- Carries the pawl that drives a pipe cutter's blade, and passes the push of the hand to it.
- Datum: the mid-plane of the moving handle, a casting with 4 mm bores on both sides of a channel, 9.7 mm wide at the bores.
- The pawl sits in the channel. It bears on the pin with two cheeks, each 1.3 mm thick, 2.9 to 4.2 mm from the datum, with 4.1 mm bores.
- Front of the handle: a round recess 6.5 mm across, its floor 11 mm from the datum, in a flat face 11.5 mm from it. Fingers pass over it.
- Back of the handle: a flat face 11.5 mm from the datum, free behind.
- Load: 3 kN across the pin at a hard squeeze. The pawl rocks on it at each stroke.
- Fitted by hand, with pliers at most, and removable.
- Both ends are exposed to rain. 50,000 a year.

Hand fitting and removal rule out a riveted or pressed pin. This one has a head in front and a groove behind for a standard E-clip.

The head is 6 mm across, so it drops into the recess, and its domed top leaves hardly any edge for the fingers. The groove starts 23 mm from the head, while the handle takes up 22.5 mm. That leaves 0.5 mm for paint and casting scatter. It is 3.2 mm in diameter and lies outside the loaded length.

The shank is ground to 3.95 mm. Each cheek puts in 1.5 kN about 2.2 mm from where the wall takes it up, so bending is 1500 × 2.2 / 6.05 mm³, about 550 MPa. Alloy steel 42CrMo4 at 53 HRC carries that and resists wear from the rocking pawl.

The pin is cold-headed, its groove rolled, then hardened and ground. Nickel plating protects the exposed ends. The pin is baked at about 200 °C straight after plating, as hydrogen from the bath can crack steel this hard.

The model, in CadQuery:

```python
"""Pawl pin, along z. The origin is on the underside of the head, 11 mm in front
of the handle's mid-plane; the shank runs back toward -z."""

import math

import cadquery as cq

PIN_HEAD_D = 6
PIN_HEAD = 1.6
PIN_RIM = 0.6
PIN_D, PIN_L, GROOVE, GROOVE_D, GROOVE_W = 4, 25, 23, 3.2, 0.65  # for a DIN 6799 clip
GROUND_PLAY = 0.05

r, groove = (PIN_D - GROUND_PLAY) / 2, GROOVE_D / 2

# domed head: a sphere centred on the pin's axis, through the rim and the top
rise = PIN_HEAD - PIN_RIM
dome_r = ((PIN_HEAD_D / 2) ** 2 + rise**2) / (2 * rise)
half = math.asin(PIN_HEAD_D / 2 / dome_r) / 2
dome_mid = (dome_r * math.sin(half), PIN_HEAD - dome_r * (1 - math.cos(half)))

result = (
    cq.Workplane("XZ")
    .polyline([
        (0, PIN_HEAD), (0, -PIN_L), (r - 0.3, -PIN_L), (r, 0.3 - PIN_L),
        (r, -GROOVE - GROOVE_W), (groove, -GROOVE - GROOVE_W),
        (groove, -GROOVE), (r, -GROOVE), (r, 0),
        (PIN_HEAD_D / 2, 0), (PIN_HEAD_D / 2, PIN_RIM),
    ])
    .threePointArc(dome_mid, (0, PIN_HEAD))
    .close()
    .revolve(360, (0, 0, 0), (0, 1, 0))
)
```
